In the neck of a reception robot, two bearings of 35 x 47 x 7 mm sit in a housing bored to 47.02 mm. Their facing sides are 28.0 mm apart, a distance set by a separate sleeve between the inner rings, which turns with the head and is 42.4 mm across. The piece wanted here stands still and keeps the outer rings apart. It slides in from the housing's open end after the first bearing, and must never push the outer rings so far apart that the balls are loaded sideways. If someone lifts the robot by its head, up to 600 N may pass through it. The neck runs indoors, at a few turns a minute. 300 are needed a year.

The length matters most. Two spacers of exactly equal length can't be made, and if the outer one came out longer it would preload the balls. So it is 27.9 mm long, 0.1 less than the gap, and the inner sleeve sets the distance as long as both lengths are held to ±0.04 mm, which leaves at least 0.02. At ±0.1 mm each, the outer one could still come out 0.1 longer.

Outside it measures 46.8 mm, which drops into the 47.02 bore by hand. The bore is 43 mm, so the turning sleeve inside has 0.3 mm a side.

What remains is a wall of 1.9 mm. Allowing for the rings' rounded corners, it bears on π/4 x (46.4² - 43²) = 239 mm², and 600 N gives 2.5 MPa. Strength decides nothing here, so 6061 tube will do. It is turned and faced to length, with no other features.

CAD program (build123d, mm):

```python
"""Neck spacer."""

from collections import namedtuple
from build123d import *

MOULD_WALL = 2.5
COLLAR_FLOOR = 1260
BEAM_TOP = 1207
BEARING_W = 7
NECK_RANGE = (-45, 45)
Circlip = namedtuple("Circlip", "thick back lug gap groove slot")  # groove and slot: the groove's diameter and width
NECK_CLIP = Circlip(1.75, 4.4, 6.4, 7.3, 49.5, 1.85)
ABUTMENT_T = 1.5
Drive = namedtuple("Drive", "shaft seat barrel flange circle spigot length land clip step abutment bore gear_circle swing")
NECK_DRIVE = Drive(35, 47, 62, 84, 73, 54, COLLAR_FLOOR - MOULD_WALL - BEAM_TOP, 8.5, NECK_CLIP, 36, ABUTMENT_T, 20, 27.5, NECK_RANGE[1] - NECK_RANGE[0])  # 6807 bearings


def turned(profile):
    """A polygon of (radius, z), revolved about z."""
    with BuildPart() as part:
        with BuildSketch(Plane.XZ):
            Polygon(*profile, align=None)
        revolve(axis=Axis.Z)
    return part.part


def sleeve(outer, bore, length):
    return turned([(bore / 2, 0), (outer / 2, 0), (outer / 2, length), (bore / 2, length)])


def spacer_sizes(drive):
    """Between the outer rings: outside, bore, length."""
    return drive.seat - 0.2, drive.seat - 4, drive.length - drive.land - 2 * BEARING_W - 0.1


result = sleeve(*spacer_sizes(NECK_DRIVE))
```
